- Closes the pocket of a control-surface servo on the outside of a drone's wing or tail, and holds the servo down.
- Datum: the servo's middle plane is z = 0, outside is -z. x runs along the span from the middle of the servo's arm, y along the flight direction from the servo's middle.
- Pocket: 49.6 mm square with corners of 4.3, centred at x 19; its ledge lies at z -8.6.
- Past the ledge: the servo's case, 30 mm wide about y 0, and a well for the lugs and what holds them, 8.6 mm wide about x 21.5 and 48 mm long about y 0.
- Servo lugs: 1.5 mm thick about z 0, at x 21.5, y ±19.5. A 2.2 mm thread-forming screw goes through each into the wing.
- Arm: 2 mm thick, 6 wide, 18 long, swings 25 degrees each way and stands out of the pocket. Its shaft is at y -7 or, on the other side of the aircraft, at y 7.
- Load: at stall, 1 N m over lugs 39 mm apart is 26 N on each.
- Sun, rain, air flow.
- 1,000 a year; one design for all five places.

One cover has to fit left and right servos, so everything about it is symmetric fore and aft. At 1,000 a year it is injection moulded, in ASA, which stands sunlight without paint.

It is a plate of 49 x 49 x 1.5 mm with 4 mm corners, 0.3 mm clear of the pocket on each side. Two posts, 7.8 mm at the foot, rise to the servo's lugs. The same two screws thus hold cover and servo, and the servo is clamped, not hung. The 26 N go from the lug through the post's end into the screw's head. This is 4 mm wide over a hole of 2.4 mm and bears on about 8 mm², so they are about 3 MPa, and ASA stands some 40.

The posts are bored from outside, so the screw heads sink well below the surface and bear 2.25 mm from the lug. This also keeps the post's wall near 1.4 mm, close to the plate's, which avoids sink marks. Posts and bores have 1 degree of draft.

A slot of 3.4 x 36 mm lets the arm through, with 0.7 mm on each face. It is long enough for the shaft at y -7 or 7 at full swing.

The model, in FreeCAD:

```python
"""Servo cover."""

import math
import FreeCAD as App
import Part
from FreeCAD import Vector

DRAFT = 1
M2_CLEAR = 2.4
HORN_T = 2
SERVO = (35, 30, 10)
SERVO_X = 4
SERVO_LUG = 1.5
SERVO_PITCH = 39
SERVO_MID = SERVO_X + SERVO[0] / 2
COVER, COVER_T, COVER_Z, COVER_X, COVER_SEAT = 49, 1.5, -10.2, 19, -3
ORIGIN = Vector(0, 0, 0)


def boss(places, d, z0, z1):
    """A cylinder along z of each place."""
    return [Part.makeCylinder(d / 2, z1 - z0, place + Vector(0, 0, z0)) for place in places]


def pad(places, width, length, z0, z1, radius):
    """A rectangle about each place, extruded along its z."""
    height = z1 - z0
    box = Part.makeBox(width, length, height, Vector(-width / 2, -length / 2, z0))
    corners = [e for e in box.Edges if e.BoundBox.ZLength > height / 2]
    rounded = box.makeFillet(radius, corners)
    return [rounded.translated(place) for place in places]


def tapered(places, d, z0, z1, angle=DRAFT):
    """A round of diameter d at z0 of each place that narrows toward z1."""
    end = d / 2 - abs(z1 - z0) * math.tan(math.radians(angle))
    return [Part.makeCone(d / 2, end, z1 - z0, place + Vector(0, 0, z0)) for place in places]


def moulding(outside, inside):
    """What lies between the hollow of one mould half and the core of the other."""
    return outside.cut(inside).removeSplitter()


SERVO_SCREWS = [Vector(SERVO_MID, j * SERVO_PITCH / 2, 0) for j in (-1, 1)]


def cover_shapes():
    """Its posts clamp the servo's lugs; the slot is long enough for a left or a right servo."""
    outside = pad([Vector(COVER_X, 0, 0)], COVER, COVER, COVER_Z, COVER_Z + COVER_T, 4)
    outside += tapered(SERVO_SCREWS, 7.8, COVER_Z + COVER_T, -SERVO_LUG / 2)

    inside = tapered(SERVO_SCREWS, 5.1, COVER_Z - 1, COVER_SEAT)
    inside += boss(SERVO_SCREWS, M2_CLEAR, COVER_Z, 0)
    inside += pad([ORIGIN], HORN_T + 1.4, 36, COVER_Z - 1, 0, 1.5)

    return (
        outside[0].multiFuse(outside[1:]).removeSplitter(),
        inside[0].multiFuse(inside[1:]).removeSplitter(),
    )


result = moulding(*cover_shapes())
Part.show(result)
```
